Each arm of a crop-spraying multirotor is a 25 mm carbon tube whose inner end is held between two clamp halves inside a flat hub; this is the lower half. With the tube's axis and the clamp's mid-length as datum, the hub plate lies 15.5 mm below the axis and brings two M4 screws, 16 mm to each side. The upper half has four M3 threads, 16 mm to each side and 8 mm before and behind mid-length; in line with each, the plate has a 3.4 mm hole for a key. The tube, with a 1 mm rubber edge of 20 mm bore on its end, must stop 10 mm inboard of mid-length, and its motor leads pass on through. A hard landing drives up to 5 kN between clamp and plate. A broken tube must be changeable with the hub closed. Yearly need: 480.

The tube must be released without opening the hub, so the four M3 screws enter from the plate side. Their heads sit in pockets 6 mm across and 3.5 mm deep, below the face, so the block still beds flat on the plate. A key through the plate can loosen them.

Two M4 threads, 8 mm deep, take the plate screws between the pinch screws. A block 24 mm long and 42 mm wide holds both patterns and supports the tube over 21 mm. The last 2 mm is a lip of 21 mm bore. It stops the tube at the same depth each time, yet leaves the leads' way open.

Pockets, lip and cross holes rule out a flat-cut part. It is milled from 6061 block and anodised. The clamping face stands 0.5 mm short of the axis, to leave squeeze.

The model, in CadQuery:

```python
"""Root base, drawn upside down: the hub plate's face is at y = 15.5. The tube's axis is z, outward along the arm, and z = 0 is mid-length."""

import cadquery as cq

TUBE_D = 25
CLAMP_H = 15.5
CLAMP_GAP = 1
BOLT_SPAN = 32
CLEAR_M3 = 3.4
ROOT_L = 24
ROOT_W = 42
ROOT_SCREW_SPAN = 16
ROOT_THREAD, HEAD_POCKET = 8, (6, 3.5)
STOP_T, STOP_BORE = 2, 21  # a lip in the root clamp sets the arm's length
ROOT_FACE = cq.Plane(origin=(0, CLAMP_H, 0), xDir=(1, 0, 0), normal=(0, 1, 0))


def root_blank():
    """Half of the long clamp at an arm's root. A landing at 1 m/s puts 5 kN along each hub plate."""
    stop = cq.Workplane("XY").circle(STOP_BORE / 2).extrude(ROOT_L / 2, both=True)
    tube = (
        cq.Workplane("XY")
        .workplane(offset=ROOT_L / 2)
        .circle(TUBE_D / 2)
        .extrude(-(ROOT_L - STOP_T))
    )
    bolts = [(-BOLT_SPAN / 2, 0), (BOLT_SPAN / 2, 0)]
    return (
        cq.Workplane("XY")
        .box(ROOT_W, CLAMP_H - CLAMP_GAP / 2, ROOT_L, centered=(True, False, True))
        .translate((0, CLAMP_GAP / 2, 0))
        .cut(stop)
        .cut(tube)
        .copyWorkplane(cq.Workplane(ROOT_FACE))
        .pushPoints(bolts)  # M4, for the plate
        .hole(4, ROOT_THREAD)
        .pushPoints(bolts)
        .hole(3.3, ROOT_THREAD + 2.5)
    )


base = (
    root_blank()
    .copyWorkplane(cq.Workplane(ROOT_FACE))
    .rarray(BOLT_SPAN, ROOT_SCREW_SPAN, 2, 2)
    .cboreHole(CLEAR_M3, HEAD_POCKET[0], HEAD_POCKET[1])
)

result = base
```
